- Carries a cargo drone's slung load and the servo that releases it. Datum: middle of its top face, against a flat floor; x across, toward the servo.
- Two M3 screws come down through the floor at x ±9.
- The load hangs by a ring of 6 mm wire on a 3.9 mm pin that lies along x, 36 below the floor. The pin slides 12.9 mm toward +x to free it, in bushes 5.5 outside and 4 long.
- A spool on the pin, 12 mm across and 9 mm long, starts at x 20.8 when shut. A stop must catch it 0.8 mm past full stroke.
- Servo: shaft at x 30.4, 24 down; M4 fixings at x 15.7 and 65.2, 19 and 29 down, on 20 mm spacers. Its arm's centre screw must be reachable from the opposite side.
- Loads: 55 N down; servo stalls at 2 N m.
- Outdoors; 500 a year.

Pin and servo must stay in line, so one piece carries both. Its outline is laser-cut from 8 mm aluminium 6061-T6. One jig then places the bush bore, the servo's M4 threads and the stop's M3 thread.

The gap is 8 mm, which leaves the 6 mm ring 1 mm a side. A 5 mm cheek holds the pin's tip. The other side is a 16 mm guide with a bush at each end, because the drawn pin rests in it alone. The 5.5 mm bore leaves 1.25 mm of metal on each face; half the load on the cheek gives 27.5/(5 × 2.5) = 2.2 MPa.

An arm runs out over the spool to the servo's far screws and clears the spool by 0.5 mm. The stop is a screw head under this arm, at x 46. A 6 mm hole opposite the servo's shaft lets a driver through. Anodising protects it outdoors.

The part in build123d (millimetres):

```python
"""Latch fork."""

import math
from build123d import *

FORK_THICK, FORK_GAP, FORK_CHEEK, FORK_GUIDE, FORK_PITCH, FORK_THREAD = 8, 8, 5, 16, 18, 7
FORK_RIM, FORK_KEY_HOLE = 4, 6  # the metal round a screw's axis, and a hole that lets a driver reach the servo arm's screw
PIN_BUSH_D = 5.5
PIN_TIP, PIN_SHANK, SPOOL_D, SPOOL_FLANGE, SPOOL_GROOVE = -7.7, 28.5, 12, 1.5, 6
CRANK = 13
CRANK_SHUT = -23
CRANK_SWING = 60
SERVO_CASE = (40.4, 20)
SERVO_AXIS = 10.1
SERVO_HOLES = (49.5, 10)
SERVO_DROP = 24
SERVO_MID = SERVO_AXIS - SERVO_CASE[0] / 2
GROOVE_Y = PIN_TIP + PIN_SHANK + SPOOL_FLANGE + SPOOL_GROOVE / 2
CRANK_SHUT_Y, CRANK_OPEN_Y = (CRANK * math.sin(math.radians(CRANK_SHUT + swing)) for swing in (0, CRANK_SWING))
SERVO_Y = GROOVE_Y - CRANK_SHUT_Y
PIN_DROP = SERVO_DROP + CRANK - 1
PIN_TRAVEL = CRANK_OPEN_Y - CRANK_SHUT_Y
CATCH_HEAD, CATCH_PLAY = 5.5, 0.8  # a screw's head under the fork's arm keeps the pin in, past the scatter of the servo's end point
CATCH_Y = GROOVE_Y + SPOOL_GROOVE / 2 + SPOOL_FLANGE + PIN_TRAVEL + CATCH_PLAY + CATCH_HEAD / 2
CATCH_DROP = PIN_DROP - SPOOL_D / 2 - 0.5


def pair(pitch):
    return (-pitch / 2, pitch / 2)


SERVO_EAR_HOLES = [(SERVO_MID + x, y) for x in pair(SERVO_HOLES[0]) for y in pair(SERVO_HOLES[1])]
FORK_SERVO_HOLES = [(SERVO_Y - x, -SERVO_DROP - y) for x, y in SERVO_EAR_HOLES]


def fork_outline():
    """Across the craft, hanging from y = 0; an arm over the pin's spool carries the servo and the catch screw."""
    near, far, top, tip = -FORK_GAP / 2 - FORK_CHEEK, FORK_GAP / 2 + FORK_GUIDE, FORK_PITCH / 2 + FORK_RIM, -PIN_DROP - 6
    ear, low = FORK_SERVO_HOLES[1]
    pad, end, arm = ear - FORK_RIM, ear + FORK_RIM, SERVO_CASE[1] / 2 - SERVO_DROP
    with BuildSketch() as outline:
        Polygon((-top, 0), (-top, -12), (near, -22), (near, tip), (far, tip), (far, -CATCH_DROP), (pad, -CATCH_DROP), (pad, low - FORK_RIM), (end, low - FORK_RIM),
                (end, arm), (far, arm), (top, arm + far - top), (top, 0), align=None)
        with Locations((0, tip)):
            SlotOverall(40, FORK_GAP, rotation=90, mode=Mode.SUBTRACT)
        fillet([v for v in outline.vertices() if v.Y < tip + 1 or v.X > pad - 1], 1)
    return outline.sketch


outline = fork_outline()
with BuildPart() as fork:
    extrude(outline, amount=FORK_THICK / 2, both=True)
    with Locations(Plane.YZ.offset(-FORK_GAP / 2 - FORK_CHEEK).reverse()), Locations((-PIN_DROP, 0)):
        CounterSinkHole(PIN_BUSH_D / 2, PIN_BUSH_D / 2 + 0.3, counter_sink_angle=90)  # H7
    with Locations(Plane.XZ.rotated((180, 0, 0))), Locations(*[(x, 0) for x in pair(FORK_PITCH)]):
        Hole(1.5, FORK_THREAD)  # M3
        Hole(1.25, FORK_THREAD + 2)
    with Locations(Plane.XZ.offset(CATCH_DROP)), Locations((CATCH_Y, 0)):
        Hole(1.5, FORK_THREAD)  # M3
        Hole(1.25, FORK_THREAD + 2)
    with Locations(*FORK_SERVO_HOLES):
        Hole(2)  # M4
    with Locations((SERVO_Y, -SERVO_DROP)):
        Hole(FORK_KEY_HOLE / 2)

result = fork.part
```
